This part closes a motor controller on a drone's arm, and carries off its heat. Sizes in mm: x from the case's inner end, y from its middle, z up from the arm's axis.
- The case is open on top at z = 30, and 93 x 40 outside.
- The circuit board's top is at z = 24.6. Four tapping screws of 2.9 pass through cover and board into the case, at x = 47 and 86, y = ±12.5, and must hold the board down.
- Six transistors have their tops at z = 26.9, within x = 52 to 80 and y = ±16. A soft heat pad of 24 x 28 x 1.5 lies on them, centred at x = 67, and wants a squeeze of about a fifth.
- Six capacitors between x = 6 and 38, y = ±12, need room up to z = 44.
- Resin is run in after closing, so it needs a way in, and the air a way out.
- Propeller blades pass above z = 60.
- 4,000 a year.

Heat has to leave through the lid, so the lid is metal. Fins, a hood and pillars in one thin piece suit die casting at this volume.

The plate is 2 mm thick. Below it a pedestal reaches down to z = 28.1, which leaves 1.2 mm for the 1.5 mm pad and squeezes it by a fifth. Nine fins, 4 mm high and 4.2 mm apart, stand above. Four of them run long; the others stop short, to leave room for screw heads and filling ports.

Over the capacitors the plate rises into a hood, whose top is at z = 46. Its wall is 1.8 mm on top and about 2 at the foot, and thins to 1.3 at the upper edge of both ends. Its inner end slopes in from x = 1 at the foot to x = 5 at the top, and at z = 44 leaves room from x = 5.9, where the capacitors need it from x = 6. With the top of that end at x = 6, the room would start only at x = 6.8, and they would foul the hood by 0.8 mm. Four pillars, 7 mm across, reach down to the board and clamp it as the screws are tightened.

Two 4 mm ports, at x = 47.5 and 86, let resin in and air out. Five ribs stand on the hood's inner end. The upright faces have draft, and the casting parts at its rim.

The model, in CadQuery:

```python
"""ESC cover."""

import math
import cadquery as cq

CLEAR_3 = 3.4
BOARD_T = 1.6
ESC_L = 93
ESC_W = 40
ESC_TOP = 30
ESC_BOARD_Z = 23
ESC_SCREWS = [(x, s * 12.5) for x in (47, 86) for s in (-1, 1)]
FILL_X, FILL_D = (47.5, 86), 4      # the cover's ports: the resin goes in at the first, and the air out at the second
COVER_T, FIN_H, HUMP_X, HUMP_W, HUMP_Z = 2, 4, (1, 5, 39, 43), 34, 46      # the hood's inner end slopes from 1 to 5, which clears the capacitors at z = 44
LOUVRE_COUNT, LOUVRE_PITCH, LOUVRE_TOP = 5, 4.6, 41      # ribs on the inboard end of hood and case
HEAT_PAD = (24, 28, 1.5)
HEAT_PAD_X = 67
PEDESTAL_Z = 28.1


def tan(angle):
    return math.tan(math.radians(angle))


def box_outline(length, width, radius=0):
    """A rectangle, with its corners rounded."""
    sketch = cq.Sketch().rect(length, width)
    return sketch.vertices().fillet(radius) if radius else sketch


def block(x0, x1, y0, y1, z0, z1, draft=1, radius=0):
    """A rectangle at z0, drawn to z1 and narrowing by the draft."""
    length, width, lean = x1 - x0, y1 - y0, abs(z1 - z0) * tan(draft)
    foot = box_outline(length, width, radius)
    end = box_outline(length - 2 * lean, width - 2 * lean, radius and max(radius - lean, 0.3))
    return (
        cq.Workplane("XY", origin=((x0 + x1) / 2, (y0 + y1) / 2, z0))
        .placeSketch(foot, end.moved(cq.Location(cq.Vector(0, 0, z1 - z0))))
        .loft(ruled=True)
    )


def bosses(points, d, z0, z1, draft=1):
    """Round bosses or core pins, d across at z0, narrowing toward z1."""
    length = abs(z1 - z0)
    cone = cq.Solid.makeCone(
        d / 2, d / 2 - length * tan(draft), length, cq.Vector(0, 0, z0), cq.Vector(0, 0, 1 if z1 > z0 else -1)
    )
    return cq.Workplane("XY").pushPoints(points).eachpoint(lambda loc: cone.moved(loc))


LOUVRES = [LOUVRE_PITCH * (k - LOUVRE_COUNT // 2) for k in range(LOUVRE_COUNT)]
FIN_PITCH, FIN_COUNT = 4.2, 9


def hump(inset):
    """The hood over the ESC's capacitors."""
    (x0, x1, x2, x3), width = HUMP_X, HUMP_W - 2 * inset
    z0, z1 = ESC_TOP + (0 if inset else 1), HUMP_Z - inset
    foot = box_outline(x3 - x0 - 2 * inset, width, 5 - inset)
    top = box_outline(x2 - x1 - inset, width - 6, 5 - inset)
    return (
        cq.Workplane("XY", origin=((x0 + x3) / 2, 0, z0))
        .placeSketch(foot, top.moved(cq.Location(cq.Vector(0, 0, z1 - z0))))
        .loft(ruled=True)
    )


half, top = ESC_W / 2 - 0.3, ESC_TOP + COVER_T

cover = hump(0).faces(">Z").edges().fillet(2.5)
cover = cover.union(block(0.3, ESC_L - 0.3, -half, half, ESC_TOP, top, 1.5, 2.7))

for y in (FIN_PITCH * (k - FIN_COUNT // 2) for k in range(FIN_COUNT)):
    x0, x1 = (HUMP_X[3] - 4, ESC_L - 2) if FILL_D < abs(y) < 9 else (ESC_SCREWS[0][0] + 5, ESC_SCREWS[-1][0] - 5)
    cover = cover.union(block(x0, x1, y - 0.9, y + 0.9, top - 0.5, top + FIN_H, 3))

for y in LOUVRES:
    cover = cover.union(block(HUMP_X[0], HUMP_X[1] + 1, y - 1.2, y + 1.2, top - 0.5, LOUVRE_TOP, 3))

cover = (
    cover
    .union(block(HEAT_PAD_X - HEAT_PAD[0] / 2 - 1, HEAT_PAD_X + HEAT_PAD[0] / 2 + 1, -HEAT_PAD[1] / 2 - 1, HEAT_PAD[1] / 2 + 1, ESC_TOP, PEDESTAL_Z, 5, 2.5))
    .union(bosses(ESC_SCREWS, 7, ESC_TOP, ESC_BOARD_Z + BOARD_T, 3))
    .cut(hump(1.8))
    .cut(bosses(ESC_SCREWS, CLEAR_3 - 0.2, top + 0.1, ESC_BOARD_Z, -2.5))
    .cut(bosses([(x, 0) for x in FILL_X], FILL_D, top, ESC_TOP, -2.5))
)

result = cover
```
